- Holds a right upper-arm stump in its liner and carries a rigid rod used for balance.
- Datum: centre of the cup's lower face; z up the arm, mm.
- Liner outside: about 57 across at z 70 and 66 at z 110. Its centre drifts outward by 6 and 12.
- Pin lock: 38 across, 18 high, base at z 6, with four M3 threads on a 16 circle.
- Release button: 8 mm stem at z 16, pointing inward and 35° forward. The lock's threads turn with it.
- Rod collar: 42 mm flange under the lower face, screwed through to the lock.
- The brim must stay below z 160 and be lower toward the chest.
- Load: the swing of a 0.5 kg arm, no body weight.
- Visible, and touched by skin. Five a year.

Only a light arm hangs here, so a printed cup is strong enough, and each can follow its own wearer. I use tough resin, printed upright, with gloss paint for the visible surface.

The wall is 3 mm. Above the lock the inside follows the liner, so the cup leans outward as it widens. The brim rises from about z 130 at the chest to 144 outside. Skin touches its two edges, and square ones would be too sharp there. Both are therefore rounded to a 1 mm radius all the way round, which leaves about 1 mm of flat between them.

At the end a 38.4 mm seat takes the lock with 0.2 mm all round. The 6 mm floor has four 3.4 mm holes. Screws from the collar pass through them into the lock and clamp the floor between two metal parts. The resin therefore needs no threads of its own.

An 8.6 mm hole lets the button's stem through. Hole and screw pattern are both turned by 35°, so the lock's threads meet their holes when its button is in line.

The part in CadQuery (millimetres):

```python
"""Arm cup right."""

import math
import cadquery as cq

# height, then the outline's reach: x0, x1, y0, y1
CUP = [(0, -22, 22, -22, 22), (24, -25, 25, -25, 25), (45, -26, 30, -28, 28), (70, -26, 38, -32, 32), (110, -24, 48, -37, 37), (165, -20, 60, -42, 42)]
CLEAR = {3: 3.4}
PORT_D = 8
CUP_WALL, CUP_BRIM, BUTTON_TURN = 3, [(-60, 122), (0, 134), (70, 146)], 35
ARM_LOCK = dict(d=38, floor=6, pcd=16, screw=3, button_z=16)
FAR = 400
LOCK_PLAY, BRIM_R = 0.4, 1


def oval(z, x0, x1, y0, y1):
    """The elliptical outline at height z, as two halves that meet at x0 and x1."""
    x, half, edges = (x0 + x1) / 2, (x1 - x0) / 2, []
    for high in (y1, y0):
        fine = []
        for k in range(401):
            t = k * math.pi / 400
            rise = math.sin(t) if 0 < k < 400 else 0
            fine.append(cq.Vector(x + half * math.cos(t), high * rise, z))
        run = [0]
        for a, b in zip(fine, fine[1:]):
            run.append(run[-1] + (b - a).Length)
        points = [fine[0]]
        for k in range(1, 12):
            s = run[-1] * k / 12
            i = max(j for j in range(400) if run[j] <= s)
            points.append(fine[i] + (fine[i + 1] - fine[i]) * ((s - run[i]) / (run[i + 1] - run[i])))
        points.append(fine[-1])
        ways = [cq.Vector(0, math.copysign(run[-1] / 12, way * high), 0) for way in (1, -1)]
        edges.append(cq.Edge.makeSpline(points, tangents=ways, parameters=list(range(13)), scale=False))
    return cq.Wire.assembleEdges(edges)


def even(rows):
    """Rows at even steps, on curves that pass through the given ones and never overshoot them."""
    steps = [math.hypot(b[0] - a[0], max(abs(v - u) for u, v in zip(a[1:], b[1:]))) for a, b in zip(rows, rows[1:])]
    rates = [[(v - u) / h for u, v in zip(a, b)] for a, b, h in zip(rows, rows[1:], steps)]
    slopes = [rates[0], *([2 * p * q / (p + q) if p * q > 0 else 0 for p, q in zip(a, b)] for a, b in zip(rates, rates[1:])), rates[-1]]
    out, count = [], min(max(round(sum(steps) / 15), 20), 40)
    for i in range(count):
        s, k = i * sum(steps) / (count - 1), 0
        while k < len(steps) - 1 and s > steps[k]:
            s, k = s - steps[k], k + 1
        t, h = s / steps[k], steps[k]
        out.append([
            (1 + 2 * t) * (1 - t) ** 2 * a + t * (1 - t) ** 2 * h * p + t * t * (3 - 2 * t) * b + t * t * (t - 1) * h * q
            for a, b, p, q in zip(rows[k], rows[k + 1], slopes[k], slopes[k + 1])
        ])
    return out


def body(rows, wall=0.0, past=1.0):
    """A smooth solid through rows. With wall: the room inside it, which runs past its ends."""
    if wall:
        inner = []
        for k, r in enumerate(rows):
            a, b = rows[max(k - 1, 0)], rows[min(k + 1, len(rows) - 1)]
            inner.append((r[0], *(r[i] + wall * math.hypot(1, (b[i] - a[i]) / (b[0] - a[0])) * (1 if i % 2 else -1) for i in range(1, 5))))
        inner[0] = (inner[0][0] - past, *inner[0][1:])
        inner[-1] = (inner[-1][0] + past, *inner[-1][1:])
        rows = inner
    return cq.Workplane(obj=cq.Solid.makeLoft([oval(*r) for r in even(rows)]))


def above(brim, top=FAR):
    """All that lies over a brim, which rises toward +x."""
    return (
        cq.Workplane("XZ")
        .moveTo(*brim[0])
        .threePointArc(*brim[1:])
        .lineTo(brim[-1][0], top)
        .lineTo(brim[0][0], top)
        .close()
        .extrude(FAR, both=True)
    )


def arm_cup():
    """A cup for the upper arm, with the pin lock's seat in its end.

    Drawn with +x outward and -y forward; the button's hole points to -x, turned forward by BUTTON_TURN.
    The right cup is mirrored at the end of the program, so that its outward side is -x.
    """
    lock = ARM_LOCK
    cup = body(CUP).cut(body(CUP[1:], CUP_WALL)).cut(above(CUP_BRIM))
    cup = cup.faces(">Z").edges().fillet(BRIM_R)  # skin touches the brim's inner and outer edge

    seat = (
        cq.Workplane("XY", origin=(0, 0, lock["floor"]))
        .circle((lock["d"] + LOCK_PLAY) / 2)
        .extrude(CUP[1][0] - lock["floor"])
    )
    screws = (
        cq.Workplane("XY")
        .polarArray(lock["pcd"] / 2, 45 + BUTTON_TURN, 360, 4)
        .circle(CLEAR[lock["screw"]] / 2)
        .extrude(lock["floor"])
    )
    button = (
        cq.Workplane("YZ", origin=(0, 0, lock["button_z"]))
        .circle((PORT_D + 0.6) / 2)
        .extrude(-lock["d"])
        .rotate((0, 0, 0), (0, 0, 1), BUTTON_TURN)
    )
    return cup.cut(seat).cut(screws).cut(button)


result = arm_cup().mirror("YZ")
```
